At the far end of a wound ceramic tube, one piece must join the winding to a 1.1 mm return conductor on the tube's axis, and stay put without fasteners. The tube is 16 mm outside and 10 mm inside, with 0.7 mm chamfers. A 0.5 mm resistance wire will be welded round the piece, over a band from 4 to 6 mm behind its outer face; the first 3 mm sit in a ceramic socket of 17.32 mm diameter. Wet cement has to enter the tube's bore through this end. It carries 2.3 A, with 10.7 A bursts, at up to 310 °C. Production is 20,000 a year.

A thin cup does all of this: its wall grips the tube and takes the wire, and its floor takes the conductor. I draw it from 0.4 mm stainless 430, which welds well, resists scaling and grows nearly as ceramic does, so it keeps its grip when hot.

- **Wall:** 15.92 mm inside, 0.08 mm tight on the tube, and 16.72 mm outside, with 0.3 mm of play all round in the socket. It is 6 mm long, which covers socket and weld band.
- **Corner:** 0.8 mm inside radius, two thicknesses, for drawing. The tube's chamfer clears it to within about 0.01 mm, so the floor all but touches the tube's end.
- **Holes:** 1.2 mm in the centre for the conductor, which is then welded in, and three of 3 mm, centred 3 mm out, for the cement. They end 0.5 mm inside the tube's bore and leave 0.9 mm webs to the centre hole. All are pierced after drawing, so they stay round.

The part in OpenSCAD (millimetres):

```openscad
// Return cap.

$fn = 96;

CORE_D = 16;
CAP_T = 0.4;
CAP_L = 6;
CAP_R = 0.8;
CAP_GRIP = 0.08;  // interference: the cap is pressed on as far as it goes on the ceramic tube (CORE_D)
FEEDS = 3;  // holes through which the wet cement enters the tube's bore
FEED_D = 3;
FEED_R = 3;
PIN_D = 1.1;
CAP_D = CORE_D - CAP_GRIP + 2 * CAP_T;
eps = 0.01;

// Upright cylinder with its bottom edge rounded
module rounded_cylinder(d, h, r, steps = 24) {
    rotate_extrude()
        polygon([
            [0, 0],
            for (i = [0 : steps])
                let (a = -90 + 90 * i / steps)
                [d / 2 - r + r * cos(a), r + r * sin(a)],
            [d / 2, h],
            [0, h]
        ]);
}

module hole(d) {
    translate([0, 0, -eps])
        cylinder(d = d, h = CAP_T + 2 * eps);
}

module cup() {
    difference() {
        rounded_cylinder(CAP_D, CAP_L, CAP_R + CAP_T);
        translate([0, 0, CAP_T])
            rounded_cylinder(CAP_D - 2 * CAP_T, CAP_L - CAP_T + eps, CAP_R);
        hole(PIN_D + 0.1);
        for (i = [0 : FEEDS - 1])
            rotate([0, 0, i * 360 / FEEDS])
                translate([FEED_R, 0, 0])
                    hole(FEED_D);
    }
}

cup();
```
